- Keeps its distance between a rotating ball bearing's inner ring and the wheel beside it, on a rover's 12 mm drive shaft.
- Gap to fill: 5 mm, face to face.
- Bearing 6001: the inner ring is 17.1 mm outside. The fixed outer ring begins at 17.3 mm.
- At half of the places the ring turns inside a fixed bore of 20 mm; at the others the wheel beside it is acetal.
- An M4 screw in the shaft's end clamps the whole stack with about 3 kN.
- Sideways skidding adds up to 220 N along the shaft.
- Wet and muddy surroundings.
- Two rings on each of four shafts: eight a year.

The ring may touch only the turning half of the bearing. I make it 17 mm outside, just inside the inner ring's 17.1 mm, so it gets the widest face without rubbing on the outer ring. In the 20 mm bore it runs with 1.5 mm all round.

The hole is 12.1 mm, which slides over the shaft by hand. Chamfers of 0.3 mm keep burrs off the faces and leave a contact from 12.7 to 16.4 mm, about 85 mm². With 3 kN that is 35 MPa: light work for steel, but an acetal wheel will creep under it, so the screw needs retightening.

I turn it from 303 stainless bar, which cuts freely, and passivate it against the wet. The length of 5 mm sets where the neighbouring wheel runs, so both faces are finished square to the bore.

CAD program (build123d, mm):

```python
"""Shaft ring."""

from build123d import *

EDGE_BREAK = 0.5
WHEEL_W = 46
PLATE_IN = 35
BIG_BEARING = (12, 28, 8, 17.1)
HUB_T = 7
BEARING_Z = PLATE_IN - HUB_T
SHAFT_D, RING_D, RING_H = BIG_BEARING[0], 17, BEARING_Z - WHEEL_W / 2


def stepped(*runs, inside=False, edge=EDGE_BREAK):
    """The (r, z) outline of turned steps, each (diameter, from, to), with a lead-in chamfer at both ends."""
    line = [(d / 2, z) for d, *ends in runs for z in ends]
    (r0, z0), (r1, z1), lean = line[0], line[-1], edge if inside else -edge
    return [(r0 + lean, z0), (r0, z0 + edge), *line[1:-1], (r1, z1 - edge), (r1 + lean, z1)]


def half_section(outside, inside=None):
    """The face that is revolved about Z."""
    inside = inside or [(0, outside[0][1]), (0, outside[-1][1])]
    with BuildSketch(Plane.XZ) as section:
        Polygon(*outside, *inside[::-1], align=None)
    return section.sketch


RING_OUTSIDE = stepped((RING_D, 0, RING_H), edge=0.3)
RING_INSIDE = stepped((SHAFT_D + 0.1, 0, RING_H), inside=True, edge=0.3)

with BuildPart() as ring:
    revolve(half_section(RING_OUTSIDE, RING_INSIDE), Axis.Z)

result = ring.part
```
